- One finger of a parallel gripper. Datum: its outer pivot, at the finger's mid-height; tip toward -x, gripped part toward -y.
- Two links carry it on upright M3 screws at (0, 0) and (-20, -8). Both are 3 mm thick, from z -0.4 to 2.6. Their rounded ends have radii of 4.5 and 4 mm, and they swing through 83 degrees.
- A jaw block, 27 mm high, backs the pad from x -31 to -52, with its face at y -13. It has M3 threads above and below at (-39.5, -6.5) and (-10.5, -2.5).
- The other finger's pad comes as close as y -14.5.
- Pad force: up to 260 N toward +y at x -41.5, when the servo stalls on a part that fills the open jaws (1.96 N m, shared by two 43 mm links 5 degrees from dead centre).
- 200 a year, left and right alike.

Each pivot screw should be held at both ends, or the finger will tilt under the pad's force. A channel does that: two flanges 27 mm apart inside, with the links between them and the jaw block filling the front.

It is laser-cut from 1.5 mm 5052 and folded to 30 mm height. The screw holes are drilled through both flanges after folding, so they line up whatever the bends do. Strength isn't the limit. At the inner pivot 260 × 21.5 = 5,590 N mm meets two flanges 19 mm deep, about 31 MPa, and 5052-H32 yields at about 190.

The web lies on the outside, with its inner face at y 4.5. The geared link's end has just that radius and would rub, so the web has a 10 mm high notch there. In front of x -31 the web stops and only the flanges go on, over the block. The shape is symmetrical about mid-height, so one part serves both sides.

The model, in FreeCAD:

```python
"""Finger."""

import FreeCAD as App
import Part
from FreeCAD import Vector

INNER_PIVOT = (-20, -8)  # the plain link's pivot; the geared link's is the origin
BUSH_BORE = 3.1
FINGER_T = 1.5
FINGER_BEND = 1.5
FINGER_H = 30
FINGER_OUT, FINGER_IN, FINGER_HEEL, FINGER_KNEE, FINGER_TIP, FINGER_TIP_Y = 6, -13, 5, -31, -52, -3.5
WEB_HOLE = (-12, 5)
WEB_NOTCH = (-6, 10, 3)
JAW_SCREWS = [(-39.5, -6.5), (-10.5, -2.5)]


def disc(d, z0, z1, spots=((0, 0),)):
    return [Part.makeCylinder(d / 2, z1 - z0, Vector(x, y, z0)) for x, y in spots]


def rounded_bar(y, height, radius):
    """A bar along x, its +y face at y, with the two long edges of that face rounded."""
    bar = Part.makeBox(120, 60, height, Vector(-60, y - 60, -height / 2))
    edges = [e for e in bar.Edges if e.CenterOfMass.y > y - 0.01 and abs(e.CenterOfMass.z) > 1]
    return bar.makeFillet(radius, edges)


def finger_flange():
    """A finger seen from above: the origin is its outer pivot, the tip points to -x and the pad to -y."""
    flat = FINGER_OUT - FINGER_T - FINGER_BEND
    points = [(FINGER_HEEL, FINGER_OUT), (FINGER_KNEE, FINGER_OUT), (FINGER_KNEE, flat), (FINGER_KNEE - 6.5, flat), (FINGER_TIP, FINGER_TIP_Y),
              (FINGER_TIP, FINGER_IN), (INNER_PIVOT[0] + 2, FINGER_IN), (FINGER_HEEL, -4)]
    outline = Part.makePolygon([Vector(x, y, -FINGER_H) for x, y in points + points[:1]])
    flange = Part.Face(outline).extrude(Vector(0, 0, 2 * FINGER_H))
    corners = [e for e in flange.Edges
               if e.BoundBox.ZLength > FINGER_H and e.CenterOfMass.y < 0 and e.CenterOfMass.x > FINGER_KNEE]
    return flange.makeFillet(4, corners)


FINGER_SCREWS = [(0, 0), INNER_PIVOT, *JAW_SCREWS]

outer = rounded_bar(FINGER_OUT, FINGER_H, FINGER_BEND + FINGER_T)
inner = rounded_bar(FINGER_OUT - FINGER_T, FINGER_H - 2 * FINGER_T, FINGER_BEND)
# the inner bar runs out past the open side of the channel
inner = inner.fuse(Part.makeBox(120, 20, FINGER_H - 2 * FINGER_T,
                                Vector(-60, FINGER_OUT - 70, -FINGER_H / 2 + FINGER_T)))
finger = outer.cut(inner).common(finger_flange())
finger = finger.cut(disc(BUSH_BORE, -FINGER_H, FINGER_H, FINGER_SCREWS))

web_hole = Part.makeCylinder(WEB_HOLE[1] / 2, FINGER_OUT, Vector(WEB_HOLE[0], 0, 0), Vector(0, 1, 0))
# the geared link's end shows here
notch = Part.makeBox(20, FINGER_OUT, WEB_NOTCH[1], Vector(WEB_NOTCH[0], 0, -WEB_NOTCH[1] / 2))
notch = notch.makeFillet(WEB_NOTCH[2], [e for e in notch.Edges
                                        if e.BoundBox.YLength > FINGER_OUT - 0.01
                                        and e.CenterOfMass.x < WEB_NOTCH[0] + 0.01])
finger = finger.cut([web_hole, notch])

result = finger.removeSplitter()
Part.show(result)
```
